Two moving blades per pole of a 630 A switch hinge on this part, which takes their current to the outgoing terminal. With the M10 terminal axis and the pad's rear face as datum, the hinge is a 4 mm pin 77.5 mm inboard and 27 mm forward; the blades' inner faces stand 23 mm apart there, cover the flanks for 11 mm on the terminal side of the pin, and are pressed on with up to 117 N each while they swing 40 degrees; the tongue reaches them through a slot 25 mm wide in the rotor that swings with them. The pad lies in a case channel 32.5 mm wide and 7.5 mm deep that ends 31 mm inboard, with a 13.8 mm nut spigot through it, a 5.5 mm screw 25.5 mm inboard and, 12.7 to 14.7 mm outboard, a 5.3 mm wide lug of the nut's holder, and must resist 50 N m; 80,000 a year have to last 10,000 operations at up to 70 °C around them and carry 20 kA for 1 s.

The hinge is also a sliding contact, so current has to cross the flanks every time the switch is closed. Copper bar 8 mm thick is blanked and bent, and the flanks of the 23 mm tongue are milled flat and silver plated for the blades to turn on. The tongue carries 630 / (23 x 8) = 3.4 A/mm².

A single 35 degree bend, with a 10 mm inside radius, leads the tongue straight to the hinge. The pin's 4.1 mm hole is drilled across the full 23 mm, far too deep to punch. It leaves 1.95 mm of copper above and below. That is acceptable because much of the current has already passed into the blades before it reaches the hole. The tongue ends 6 mm beyond the pin's axis.

The pad is 32 mm wide, and 32 mm of straight flank holds it in the channel against the tightening torque. One screw through a 6.6 mm hole keeps it down.

The part in build123d (millimetres):

```python
"""Load conductor. Its tongue rises to the pivot.

y = 0 is the middle of the switch, and y grows outboard: the terminal axis stands at y = 87.5.
z = 0 is the pad's rear face, and z grows forward.
Only PIVOT_Y, SEAM and PAD_Z are measured as in the whole switch: there y grows away from this terminal, and z = 0 lies 77 mm ahead of the pad's rear face.
"""

import math
from contextlib import contextmanager
from build123d import *

CUT = Mode.SUBTRACT
DRAFT = 0.6
HEIGHT = 205
SEAM = -50
PAD_W, PAD_T, PAD_Z = 32, 8, -77
BOLT_Y, PAD_TIP_W, PAD_CORNER, PAD_NOTCH = 87.5, 15, 12.5, (6.5, 2.5)
PAD_HOLE = 14
STRAP_SCREW_Y, STRAP_HOLE = 62, 6.6
TONGUE_W, TONGUE_R, TONGUE_ROOT, BEND_R = 23, 4, 56.5, 10
RAMP_ANGLE, RAMP_END = 35, 6  # the load conductor's hinge end
PIVOT_Y = -10
PIVOT_D = 4


def turned(point, angle):
    return tuple(Vector(point).rotate(Axis.Z, angle))[:2]


def polar(r, angle):
    return turned((r, 0), angle)


RAMP_Y = PIVOT_Y - (SEAM - PAD_Z - PAD_T / 2) / math.tan(math.radians(RAMP_ANGLE))


@contextmanager
def layer(start, end, mode=Mode.ADD, draft=DRAFT, plane=Plane.XY):
    """Sketch at start and extrude to end, narrowing by the draft."""
    with BuildSketch(plane.offset(start), mode=Mode.PRIVATE) as sketch:
        yield sketch
    way = plane.z_dir * (end - start)
    solids = [Solid.extrude(face, way) for face in sketch.sketch.faces()]
    if draft:
        neutral = Plane(plane.offset(start).origin, z_dir=way)
        solids = [s.draft(s.faces().filter_by(plane, reverse=True), neutral, draft) for s in solids]
    add(solids, mode=mode)


def straight(start, end, mode=Mode.ADD, plane=Plane.XY):
    return layer(start, end, mode, 0, plane)


def outline(corners, mode=Mode.ADD):
    """A polygon of (x, y) or (x, y, corner radius)."""
    face = Face(Wire.make_polygon([c[:2] for c in corners]))
    for x, y, r in (c for c in corners if len(c) == 3 and c[2]):
        face = face.fillet_2d(r, [face.vertices().sort_by_distance((x, y, 0))[0]])
    add(face if face.normal_at().Z > 0 else -face, mode=mode)


def discs(d, *places, mode=Mode.ADD):
    with Locations(*(places or [(0, 0)])):
        Circle(d / 2, mode=mode)


def about_y(half):
    return half + [(-c[0], *c[1:]) for c in reversed(half)]


def strap(end_y, stock=0):
    """A conductor laid flat: the terminal pad, and the tongue whose milled flanks the blades pinch."""
    top, tongue, root, (notch_w, notch_h) = HEIGHT / 2, TONGUE_W / 2 + stock, TONGUE_ROOT - stock, PAD_NOTCH
    outline(about_y([(tongue, end_y), (tongue, root, TONGUE_R - stock), (PAD_W / 2, root), (PAD_W / 2, top - PAD_CORNER, 4), (PAD_TIP_W / 2, top, 1),
                     (notch_w / 2, top, 0.5), (notch_w / 2, top - notch_h, 0.5)]))
    discs(PAD_HOLE, (0, BOLT_Y), mode=CUT)


def bent_strap(corner_y, end):
    """A conductor, pad up, whose tongue turns forward at corner_y and runs to end (y, z)."""
    with straight(-PAD_W, PAD_W, plane=Plane.YZ):
        with BuildLine(mode=Mode.PRIVATE) as middle:
            FilletPolyline((HEIGHT, PAD_T / 2), (corner_y, PAD_T / 2), end, radius=BEND_R + PAD_T / 2)
        trace(middle.line, PAD_T)
    with straight(0, -PAD_Z, Mode.INTERSECT):
        strap(0)
        discs(STRAP_HOLE, (0, STRAP_SCREW_Y), mode=CUT)


pivot = Vector(-PIVOT_Y, SEAM - PAD_Z)
with BuildPart() as conductor:
    bent_strap(-RAMP_Y, pivot + polar(RAMP_END, 180 - RAMP_ANGLE))
    with straight(-PAD_W, PAD_W, CUT, Plane.YZ):
        discs(PIVOT_D + 0.1, pivot)

result = conductor.part
```
